Three of these, 120 degrees apart, close a small gripper on a round part: 4,500 a year. Radii count from the gripper's axis and heights from the slot floor, jaw closed.

The slot is milled 10 wide and 5 high, then 6.4 wide up to the body's top at 10; anodising then adds 0.02 to each face. The body ends at radius 15. A cover reaches radius 8.4, underside at 8.5.

A T-rib that rises 3.3 moves the jaw 3 out and back. Its flange undersides lie on a 45-degree plane that falls outward through radius 3.73, height 4.88. Flanges are 5.8 wide and 1.5 thick, the web 3.1 wide, the back 2.8 wide and 1.72 above the plane, the grooves below 1.7 deep. It comes in from above on arms 10 long, with the jaw pulled out 5.3.

The customer's finger, on one M3 screw, brings 29 N at height 40. Sliding is greased, for millions of strokes. Jaws aren't matched to slots, and our wheels can't grind under overhangs.

Millions of greased strokes on foot and ramp call for hard faces over a tough core: 16MnCr5, milled from square bar and case-hardened. Moulding the blank would still leave the guide faces and ramp to grind.

The foot is 9.9 x 4.9, which leaves 0.06 mm in the anodised slot, and 10 long, so that it reaches in to radius 2.7 and resists the finger's tilt. The neck is 6 wide and stays off the slot's sides.

The oblique recess is 6.2 wide, with a 3.4 slot between two lips 1.4 thick. The lips are lapped, since no wheel reaches them; the opening ramp is ground through the slot, 1.8 from the lips' working face, which leaves the rib 0.08 of play. The shoulder lies 2.3 behind the nose, so the arms pass it by 0.3 at assembly.

The post is 6 x 4 and stands 0.3 clear of the cover. At its 3.1 mm hole the finger's load gives about 110 MPa.

The model, in CadQuery:

```python
"""Jaw. T-foot, neck and finger post, with the oblique T-recess at the inner end. Origin under the nose."""

import math
import cadquery as cq

LEAD = 0.3  # lead-in chamfer
JAWS = 3
JAW_PITCH = 360 / JAWS
NECK_H = 5
FOOT_W, FOOT_H = 10, 5
GUIDE_PLAY = 0.1  # 0.06 in the coated slot, 0.03 to 0.09 with the scatter of milling, coat and grinding: any jaw fits any slot
POST_W, POST_T, POST_H = 6, 4, 8
POST_HOLE_D, POST_HOLE_DOWN = 3.1, 4.3
HOLE_EDGE_OUT, HOLE_EDGE_IN = 0.1, 0.25  # the hole's chamfers
POST_TOP_EDGE, POST_INNER_EDGE = 0.4, 0.5
WING_BEVEL = 0.9  # the wings' outer corners lie back so far
JAW_L, WING_LEAD = 10, 0.5  # the wings reach inward until those of two jaws nearly meet
SHOULDER_X, SHOULDER_H, SHOULDER_LEAD, POST_ROOT = 2.3, 8.1, 0.5, 0.5  # set back from the nose, so that the rib can land on the lips
JAW_H = FOOT_H + NECK_H + POST_H
JAW_FOOT_W, JAW_FOOT_H = FOOT_W - GUIDE_PLAY, FOOT_H - GUIDE_PLAY
RAMP_ANGLE = 45  # from the axis
RAMP_X, RAMP_Z = 1, 4.8  # a point of the lips' working face, from the jaw's nose and sole
RECESS_W, RECESS_T, STEM_W, LIP_T = 6.2, 1.8, 3.4, 1.4
LIP_LEAD_X, LIP_LEAD_L, LIP_LEAD_ANGLE = 0.5, 1.5, 20  # the slot between the lips flares toward its mouth
RAMP_W, RAMP_SUNK = 3.3, 0.1  # the opening ramp is ground through that slot


def ramp_plane(x, z):
    """The lips' working plane: x runs down the slope, z points up and outward."""
    sin, cos = math.sin(math.radians(RAMP_ANGLE)), math.cos(math.radians(RAMP_ANGLE))
    return cq.Plane(origin=(x, 0, z), xDir=(sin, 0, -cos), normal=(cos, 0, sin))


JAW_RAMP = ramp_plane(RAMP_X, RAMP_Z)


def mirrored(half):
    """A closed outline from its half on the +Y side."""
    return [(x, -y) for x, y in half] + half[::-1]


def foot_outline(stock=0):
    """The jaw's foot in plan; stock is left on its flanks for grinding."""
    side, mitre = JAW_FOOT_W / 2, math.tan(math.radians(JAW_PITCH / 2))
    lead, bevel = WING_LEAD + stock / mitre, WING_BEVEL * (side + stock - RECESS_W / 2) / (side - RECESS_W / 2)
    return mirrored([(0, side - WING_LEAD * mitre), (lead, side + stock), (JAW_L - bevel, side + stock), (JAW_L, RECESS_W / 2)])


def neck_outline():
    return mirrored([(SHOULDER_X, POST_W / 2), (JAW_L, POST_W / 2)])


def post_outline():
    side, inner = POST_W / 2, JAW_L - POST_T
    return mirrored([(inner, side - POST_INNER_EDGE), (inner + POST_INNER_EDGE, side), (JAW_L, side)])


def stem_outline():
    """The slot between the lips, on their working plane."""
    side = STEM_W / 2
    return mirrored([(LIP_LEAD_X - LIP_LEAD_L, side + LIP_LEAD_L * math.tan(math.radians(LIP_LEAD_ANGLE))), (LIP_LEAD_X, side), (JAW_L, side)])


jaw = cq.Workplane("XY").polyline(foot_outline()).close().extrude(JAW_FOOT_H)
# Lead-ins above and below the nose, and along the outer end of the sole
nose = cq.selectors.StringSyntaxSelector("<X and |Y")
sole_end = cq.selectors.BoxSelector((JAW_L - WING_BEVEL, -JAW_FOOT_W, -0.1), (JAW_L + 0.1, JAW_FOOT_W, 0.1))
jaw = jaw.edges(nose + sole_end).chamfer(LEAD)
for outline, top in ((neck_outline(), SHOULDER_H), (post_outline(), JAW_H)):
    jaw = jaw.union(cq.Workplane("XY", origin=(0, 0, JAW_FOOT_H)).polyline(outline).close().extrude(top - JAW_FOOT_H))
jaw = jaw.faces(">Z").edges().chamfer(POST_TOP_EDGE)
jaw = jaw.edges(cq.selectors.NearestToPointSelector((SHOULDER_X, 0, SHOULDER_H))).chamfer(SHOULDER_LEAD)
post_foot = cq.selectors.BoxSelector((JAW_L - POST_T - 0.1, -POST_W, SHOULDER_H - 0.1), (JAW_L, POST_W, SHOULDER_H + 0.1))
jaw = jaw.edges(post_foot).fillet(POST_ROOT)
for x, plane, edge in ((JAW_L, "YZ", HOLE_EDGE_OUT), (JAW_L - POST_T, "ZY", HOLE_EDGE_IN)):
    jaw = jaw.copyWorkplane(cq.Workplane(plane, origin=(x, 0, JAW_H - POST_HOLE_DOWN))).cskHole(
        POST_HOLE_D, POST_HOLE_D + 2 * edge, 90, depth=POST_T
    )
# Recess: room for the rib, the opening ramp, the slot between the lips, and the channel under them
ramp = cq.Workplane(JAW_RAMP)
jaw = (
    jaw.cut(ramp.rect(3 * JAW_L, RECESS_W).extrude(RECESS_T - RAMP_SUNK, combine=False))
    .cut(cq.Workplane(JAW_RAMP).rect(3 * JAW_L, RAMP_W).extrude(RECESS_T))
    .cut(cq.Workplane(JAW_RAMP).polyline(stem_outline()).close().extrude(-LIP_T))
    .cut(cq.Workplane(JAW_RAMP).workplane(offset=-LIP_T).rect(3 * JAW_L, RECESS_W).extrude(-JAW_L))
)

result = jaw
```
